A drone's camera gimbal, 0.2 kg, hangs under one arm's hinge, and a spray hose has to pass between the two; this piece joins them. With x outward along the arm from the fold pin and z down from the hinge's underside, the hinge offers M3 screws at x = -60 and -31 mm, the gimbal's flat top lies 57 mm down with four M3 threads 17 mm either way from x = -43, and the 8 mm hose runs along the arm 16 mm down and needs a hold near x = -73 that doesn't chafe it. Landings reach 3 g, spray drifts over it, and 2,000 are built in a year.

The hose must pass between two mounting faces, so the shape is a channel on its side: an upper flange on the hinge, a back, and a lower flange for the gimbal. It's open outward, where the hose goes on.

I take 2 mm 5052-H32, which bends without cracking at a 2 mm inside radius. The gimbal weighs 6 N at 3 g, 30 mm from the back. The back is 50 mm wide, with 38 mm left beside the hose's hole, and there that makes only 7 MPa, so one back is enough.

A 12 mm hole in the back, 16 mm down, takes a rubber grommet that holds the hose. The lower flange covers the heads of the two hinge screws, so it has an 8 mm hole under each for the driver.

Laser cutting and two bends need no special tool at 2,000 a year. The piece is tumbled and anodised.

CAD program (FreeCAD, mm):

```python
"""Gimbal hanger. A channel under an arm's hinge; z = 0 is its top, and z points up here, so what lies below is negative."""

import FreeCAD as App
import Part
from FreeCAD import Vector

M3_HOLE = 3.4
HINGE_D = 48
HINGE_SCREWS = (-60, -31)
HOSE_SAG = 40
HOSE_D = 8
HANGER_T, HANGER_W, HANGER_DROP, HANGER_X = 2, 50, 57, (-74, -12)
HANGER_LIP, HANGER_EYE, DRIVER_HOLE = HINGE_SCREWS[1] + 7, HOSE_D + 4, 8
GIMBAL_X = -43
GIMBAL_SCREWS = 17


def bore(d, start, end):
    """A round hole between two points."""
    run = Vector(*end) - Vector(*start)
    return Part.makeCylinder(d / 2, run.Length, Vector(*start), run)


def block(x, y, z, r=0):
    """A box, with its two edges along y at the low x end rounded by r."""
    box = Part.makeBox(x[1] - x[0], y[1] - y[0], z[1] - z[0], Vector(x[0], y[0], z[0]))
    if r:
        middle = (y[0] + y[1]) / 2
        edges = [e for e in box.Edges
                 if abs(e.CenterOfMass.x - x[0]) < 1e-6 and abs(e.CenterOfMass.y - middle) < 1e-6]
        box = box.makeFillet(r, edges)
    return box


(back, tip), bend = HANGER_X, HANGER_T
hanger = block((back, tip), (-HANGER_W / 2, HANGER_W / 2), (-HANGER_DROP, 0), r=bend + HANGER_T)
hanger = hanger.cut(block((back + HANGER_T, tip + 20), (-HANGER_W, HANGER_W), (HANGER_T - HANGER_DROP, -HANGER_T), r=bend))
hanger = hanger.cut(block((HANGER_LIP, tip), (-HANGER_W, HANGER_W), (-HANGER_T, 0)))

holes = []
for x in HINGE_SCREWS:
    holes.append(bore(M3_HOLE, (x, 0, 0), (x, 0, -HANGER_T)))
    holes.append(bore(DRIVER_HOLE, (x, 0, -HANGER_DROP), (x, 0, HANGER_T - HANGER_DROP)))
holes.append(bore(HANGER_EYE, (back, 0, HINGE_D / 2 - HOSE_SAG), (back + HANGER_T, 0, HINGE_D / 2 - HOSE_SAG)))
for x in (GIMBAL_X - GIMBAL_SCREWS, GIMBAL_X + GIMBAL_SCREWS):
    for y in (-GIMBAL_SCREWS, GIMBAL_SCREWS):
        holes.append(bore(M3_HOLE, (x, y, -HANGER_DROP), (x, y, HANGER_T - HANGER_DROP)))

result = hanger.cut(holes).removeSplitter()
Part.show(result)
```
